- Links a servo to the elevator of a small aircraft, pushing and pulling.
- Servo arm: 2 mm thick, hole 1.7 mm, 10 mm from the shaft. The hole is countersunk on both faces.
- Elevator end: a swivel with a 1.7 mm bore and a clamping screw, 121 mm from the arm's hole. Its bore lies 4.4 mm to one side of the arm's middle.
- Force: the servo stalls at 0.25 N m, so 25 N either way, and up to 28 N at full travel, where the arm stands askew.
- The rod runs in the open, above the tailplane, with no guide between its ends.
- Length is set once, at assembly, by sliding the rod in the swivel.
- 2,000 a year.

Pushing decides the diameter. Over 121 mm with pinned ends, a 1.6 mm steel wire buckles at just over 40 N, against at most 28 N from the stalled servo. A 1.4 mm wire would buckle at about 25 N, which is too little. Spring steel springs back if the rod is knocked, and stainless needs no coating outdoors.

The servo end is a Z-bend, which holds itself in the arm without a clip. Its two bends have a 3.2 mm radius, and the 8.8 mm jog leaves 2.4 mm of straight wire between them, enough for the 2 mm arm. It also puts the rod 4.4 mm to the side, in line with the swivel. A 3 mm straight end beyond the second bend keeps it from slipping out.

The other end is plain and 126 mm from the arm's hole, so 5 mm remains beyond the swivel's axis for adjustment.

The part in CadQuery (millimetres):

```python
"""Long pushrod."""

import cadquery as cq

ROD_D = 1.6
ROD_BEND = 3.2
ROD_JOG = 8.8
ROD_HOOK = 3
LONG_ROD = 126
length = LONG_ROD

path = (
    cq.Workplane("XZ")
    .moveTo(-ROD_BEND - ROD_HOOK, -ROD_JOG / 2)
    .lineTo(-ROD_BEND, -ROD_JOG / 2)
    .tangentArcPoint((0, -ROD_JOG / 2 + ROD_BEND), relative=False)
    .lineTo(0, ROD_JOG / 2 - ROD_BEND)
    .tangentArcPoint((ROD_BEND, ROD_JOG / 2), relative=False)
    .lineTo(length, ROD_JOG / 2)
)

rod = (
    cq.Workplane("YZ", origin=(-ROD_BEND - ROD_HOOK, 0, -ROD_JOG / 2))
    .circle(ROD_D / 2)
    .sweep(path)
)

result = rod
```
